An electric cylinder moves a plate that runs parallel to its rod, and this part links the two. The rod is 25 mm in diameter, with an M12 thread in its end face. The plate begins 48 mm to the side of the rod's axis.

Two such links go into each tool changer, eight a year. One pushes a 28 mm thick shuttle by its edge, which lies from 5 mm below the rod's axis to 23 mm above it; the other lifts a sheet-steel door by its face. The cylinder gives 700 N in steady work and 2,100 N at its peak, both ways along the rod.

The force acts 48 mm from the plate, so the lug works as a short cantilever, and its thickness along the rod matters most. It is 40 mm wide and 12 mm thick.

The shuttle is the worse case. Only 25 mm of the lug's width meets its edge, and there the peak gives 2,100 × 48 / (25 × 12² / 6) = 168 MPa. A 10 mm lug would reach 242 MPa, above the 235 MPa yield of mild steel.

One end is square, to be welded to the plate. The other is rounded about the rod's axis and has a 13.5 mm hole for an M12 screw, so the rod can be unscrewed for service. It is a flat shape, and comes off the laser ready to weld.

The model, in CadQuery:

```python
"""Rod lug."""

import cadquery as cq

CLEAR = {4: 4.5, 6: 6.6, 8: 9, 10: 11, 12: 13.5, 14: 15, 16: 17.5, 20: 22, 24: 25}

LUG_REACH, ROD_LUG, ROD_BOLT = 48, (40, 12), 12

width, thickness = ROD_LUG

lug = (
    cq.Workplane("XY")
    .center(-LUG_REACH / 2, 0)
    .rect(LUG_REACH, width)
    .extrude(thickness)
    .union(cq.Workplane("XY").circle(width / 2).extrude(thickness))
    .faces(">Z")
    .workplane(origin=(0, 0, 0))
    .hole(CLEAR[ROD_BOLT])
)

result = lug
```
